Two of these ribs join a drone's wing to the bearers that bolt it to the fuselage. Forty a year. Datum: the leading edge. The chord line falls 1.5 degrees toward the rear.

- Skins: inner faces on the NACA four-digit curve, chord 386 mm, 30.8 mm above and 16.9 mm below the chord line. An epoxy bead fills the first 5 mm.
- Spar: 25 mm square, centred 133 mm aft and 6 mm above the chord line.
- Rear spar: 3 mm plywood, front face 258 mm aft.
- Two level beech bearers, 20 wide and 12 high, centred 78 and 223 mm aft and 6.5 mm below the datum, end in the ribs.
- Stiffeners, 1.5 mm thick, cross with 4 mm of their depth at the skin: above every 29 mm from 28 to 231, below at 100, 160 and 208.
- Leads pass 48 mm aft.
- A firm landing puts about 760 N up on one bearer and down on the other.

Everything that meets this rib is bonded, and most of it is wood, so I cut it from 4 mm plywood by laser. The cut also makes every slot, and the rib becomes the jig that sets spar, bearers and stiffeners to each other.

The bearers go right through, in slots with 0.1 mm of glue all round. The landing's couple, 760 N at 145 mm, or 110 N m, then bears on the edges of the slots and doesn't peel a joint. The weak places are under the front bearer, where about 5 mm of wood is left above the lower skin, at the lower front corner of the rear bearer's slot, where a stiffener's notch also leaves about 5 mm, and over the spar, where another notch leaves about 7 mm. A landing test has to prove it.

The front is cut off 5.35 mm behind the leading edge, for the epoxy bead. At the back an 8 mm high tenon goes through the rear spar. One 26 mm hole passes the leads. I cut no lightening holes, since this rib carries the fuselage.

The part in build123d (millimetres):

```python
"""Root rib. X runs aft and Y up; the leading edge is at (682, 478), and Z = 0 is the middle of the plywood."""

import math
from build123d import *

PLY = 3
FRAME_PLY = 4
BOND = 0.1  # glue line
SKIN = 0.75
WING_X = 682
WING_Z = 478
INCIDENCE = 1.5
CHORD = 386
PANEL = [(0, 0, CHORD, 14.4), (620, 63, 374, 12.6), (1125, 158, 350, 8.7)]
HINGE_U = 278
HINGE_W = 4
SKIN_EDGE = 271.5
SPAR_U = 133
SPAR_W = 6
SPAR = 25
REAR_SPAR_U = 258
HARNESS_U = 48
RIB_TENON = 8
STIFFENER = 1.5
STIFFENER_LAP = 4
NOSE_FILLET = 4.5
UPPER_STIFFENERS, LOWER_STIFFENERS = range(28, 232, 29), (100, 160, 208)  # along the centre section's chord
DECK = 456.5  # top of the fuselage's plate; the bearers stand on it over spacers
SPACER = 9
BEAM_HEIGHT = 12
BEAM_WIDTH = 20
WING_BOLT_X = (760, 905)


def curve(points):
    return Edge.make_spline([Vector(p) for p in points], parameters=list(range(len(points))))


def between(table, at):
    """The row of a table at a value of its first column."""
    i = max(0, min(sum(row[0] <= at for row in table) - 1, len(table) - 2))
    a, b = table[i], table[i + 1]
    return [p + (q - p) * (at - a[0]) / (b[0] - a[0]) for p, q in zip(a, b)]


def fullness(t):
    """The NACA four-digit thickness, 1 at its largest; t is the root of the share of the chord."""
    return 2.969 * t - 1.26 * t ** 2 - 3.516 * t ** 4 + 2.843 * t ** 6 - 1.036 * t ** 8


def flank(station, up, out, end, hinge=(HINGE_U, HINGE_W), count=16):
    """Points from the nose to u = end along the upper (up = 1) or lower side, so far outside the skin's inner face."""
    _, lead, trail, radius = station
    lead += SKIN
    height = (radius - SKIN + up * hinge[1]) / fullness(math.sqrt((hinge[0] - lead) / (trail - lead)))
    if out < 0:
        lead, height, out = lead - 2 * out, height + out, 0
    points = []
    for i in range(count + 1):
        t = math.sqrt((end - lead) / (trail - lead)) * i / count
        along = Vector(2 * t * (trail - lead), height * (fullness(t + 1e-5) - fullness(t)) / 1e-5).normalized()
        points.append((lead + (trail - lead) * t * t - out * along.Y * (i < count), up * (height * fullness(t) + out * along.X)))
    return points


def panel_flank(s, up, out, count=16):
    rows = [[row[0], *(v for p in flank(row, up, out, SKIN_EDGE, count=count) for v in p)] for row in PANEL]
    values = between(rows, s)[1:]
    return list(zip(values[::2], values[1::2]))


def skin_height(s, u, up, out):
    return between(panel_flank(s, up, out, 60), u)[1]


def aerofoil(upper, lower, z=0):
    upper, lower = ([(u, w, z) for u, w in side] for side in (upper, lower))
    return Face(Wire([curve(upper), Edge.make_line(upper[-1], lower[-1]), curve(lower)]))


CHORD_LINE = Pos(WING_X, WING_Z) * Rot(0, 0, -INCIDENCE)


def on_skin(u, up, out=0):
    """A place on the centre section's skin; Y points out of the wing."""
    front, w, back = (skin_height(0, u + du, up, out) for du in (-1, 0, 1))
    return Pos(u, w) * Rot(0, 0, math.degrees(math.atan((back - front) / 2)) + 90 - 90 * up)


def rib_blank(s, tenon=True):
    """The room between the skins at a station, back to the rear spar."""
    with BuildSketch() as blank:
        add(aerofoil(panel_flank(s, 1, -BOND), panel_flank(s, -1, -BOND)))
        with Locations((REAR_SPAR_U, 0)):
            Rectangle(40, 80, align=(Align.MIN, Align.CENTER), mode=Mode.SUBTRACT)
        if tenon:
            with Locations((REAR_SPAR_U, HINGE_W)):
                Rectangle(PLY, RIB_TENON, align=(Align.MIN, Align.CENTER))
            with Locations((between(PANEL, s)[1] + SKIN + NOSE_FILLET + BOND, 0)):
                Rectangle(20, 80, align=(Align.MAX, Align.CENTER), mode=Mode.SUBTRACT)
    return blank.sketch


def rib_holes(s, places, spar=True):
    """The spar's square, and a round hole at each of the places; here one, for the leads."""
    with BuildSketch() as holes:
        if spar:
            with Locations((SPAR_U, SPAR_W)):
                Rectangle(SPAR + 2 * BOND, SPAR + 2 * BOND)
        for u in places:
            top, bottom = skin_height(s, u, 1, 0), skin_height(s, u, -1, 0)
            with Locations((u, (top + bottom) / 2)):
                Circle(min((top - bottom) // 2 - 6, 15))
    return holes.sketch


def stiffener_notches(upper=UPPER_STIFFENERS, lower=LOWER_STIFFENERS):
    with BuildSketch() as notches:
        with Locations(*[on_skin(u, up) for up, places in ((1, upper), (-1, lower)) for u in places]):
            Rectangle(STIFFENER + 2 * BOND, 2 * (STIFFENER_LAP + 2 * BOND))
    return notches.sketch


BEAM_Z = DECK + SPACER + BEAM_HEIGHT / 2

with BuildPart() as rib:
    with BuildSketch():
        add(CHORD_LINE * rib_blank(0))
        add(CHORD_LINE * rib_holes(0, (HARNESS_U,)), mode=Mode.SUBTRACT)
        add(CHORD_LINE * stiffener_notches(), mode=Mode.SUBTRACT)
        with Locations(*[(x, BEAM_Z) for x in WING_BOLT_X]):
            Rectangle(BEAM_WIDTH + 2 * BOND, BEAM_HEIGHT + 2 * BOND, mode=Mode.SUBTRACT)
    extrude(amount=FRAME_PLY / 2, both=True)

result = rib.part
```
